A toothed belt drives the gear unit that tilts a robot's wrist. This part puts the belt's torque into the unit's shaft. Heights run outwards from the unit's output face.

- Belt: HTD 3M, 9 mm wide, its middle at 16.5 mm. The motor's pulley has 32 teeth and flanges that guide the belt; the ratio is 1 to 1.
- The shaft is 24 mm in diameter and ends at -1 mm, with four M3 threads on a 17 mm circle, 9 mm deep.
- Round the shaft lies a fixed face at -4.5 mm, and a fixed ring of 31 mm bore up to 8 mm.
- Fixed screw heads on a 46 mm circle reach 10.2 mm.
- A cover lies at 24 mm.
- Up to 0.9 N m at 5,670 rpm.
- 400 a year.

With a ratio of 1 to 1 the pulley has 32 teeth and measures 29.8 mm over them. It is turned from 6061-T6 bar, the grooves are milled, and anodising hardens the teeth.

The toothed rim is 9.8 mm wide for the 9 mm belt and needs no flanges, as the motor's pulley guides the belt. It starts at 11.6 mm, above the fixed screw heads, and ends at 21.4 mm, under the cover.

Below it the neck is 27 mm across. That is just under the groove floors, so the cutter runs out freely, and it leaves 2 mm inside the fixed ring. A 24 mm socket centres the pulley on the shaft and ends 1 mm short of the fixed face.

Four screws pass through 3.3 mm holes. Their heads lie in a recess of 23 × 3.4 mm, below the rim. At 0.9 N m the belt pulls with 0.9 / 0.0153 = 59 N.

CAD program (FreeCAD, mm):

```python
"""J5 reducer pulley."""

import math
import FreeCAD as App
import Part
from FreeCAD import Vector


def ring(d, count, start=0):
    return [(d / 2 * math.cos(a), d / 2 * math.sin(a)) for a in (math.radians(start + 360 * k / count) for k in range(count))]


# A sealed strain wave unit. Its output face lies on z = 0, its body below.
shaft = 24
bore = 10
in_pcd = 17
in_m = 3

# An HTD belt from the reducer's pulley at the origin to the motor's on the x axis.
pitch = 3
width = 9
driven = 32
height = 16.5  # of its middle over the reducer's output face
face = width + 0.8

pitch_line, depth, radius, tip = 0.38, 1.28, 1.02, 0.3  # pulley: pitch line over the tips; depth, radius and tip radius of a groove
HTD_FLARE = 8  # of a groove's flanks, degrees


def turned(profile):
    """A solid of revolution from (diameter, z) corners."""
    points = [Vector(d / 2, 0, z) for d, z in profile]
    outline = Part.Face(Part.makePolygon(points + points[:1]))
    return outline.revolve(Vector(0, 0, 0), Vector(0, 0, 1), 360)


def groove_side(rim):
    """One side of the groove on the x axis: where its round floor, its flank and its tip radius end."""
    a = math.radians(HTD_FLARE)
    along = Vector(math.cos(a), math.sin(a), 0)
    across = Vector(-math.sin(a), math.cos(a), 0)
    foot = Vector(rim - depth + radius, 0, 0) + across * radius
    beside = foot + across * tip
    flank = math.sqrt((rim - tip + 0.02) ** 2 - beside.dot(across) ** 2) - beside.dot(along)
    centre = beside + along * flank
    knee = foot + along * flank
    lip = centre + centre * (tip / centre.Length)
    middle = (knee + lip) * 0.5 - centre
    return foot, knee, centre + middle * (tip / middle.Length), lip


def grooves(rim, low):
    foot, knee, bend, lip = groove_side(rim)
    foot_2, knee_2, bend_2, lip_2 = [Vector(p.x, -p.y, 0) for p in (foot, knee, bend, lip)]
    peak = Vector(lip.x + 1, 0, 0)
    outline = Part.Wire([
        Part.Arc(foot, Vector(rim - depth, 0, 0), foot_2).toShape(),
        Part.makeLine(foot_2, knee_2),
        Part.Arc(knee_2, bend_2, lip_2).toShape(),
        Part.makeLine(lip_2, peak),
        Part.makeLine(peak, lip),
        Part.Arc(lip, bend, knee).toShape(),
        Part.makeLine(knee, foot),
    ])
    groove = Part.Face(outline).extrude(Vector(0, 0, face)).translated(Vector(0, 0, low))
    return [groove.rotated(Vector(0, 0, 0), Vector(0, 0, 1), 360 * k / driven) for k in range(driven)]


d = 2 * (driven * pitch / (2 * math.pi) - pitch_line)
low, top = height - face / 2, height + face / 2
floor = 18  # Height of the face under the screws
skirt = shaft + 3

pulley = turned([
    (shaft + 0.6, -3.5), (skirt, -3.5), (skirt, low), (d, low), (d, top),
    (in_pcd + 6, top), (in_pcd + 6, floor), (bore, floor), (bore, -1),
    (shaft, -1), (shaft, -3.2),
])
pulley = pulley.cut(grooves(d / 2, low))

holes = [Part.makeCylinder((in_m + 0.3) / 2, floor + 1, Vector(x, y, -1)) for x, y in ring(in_pcd, 4, 45)]

result = pulley.cut(holes)
Part.show(result)
```
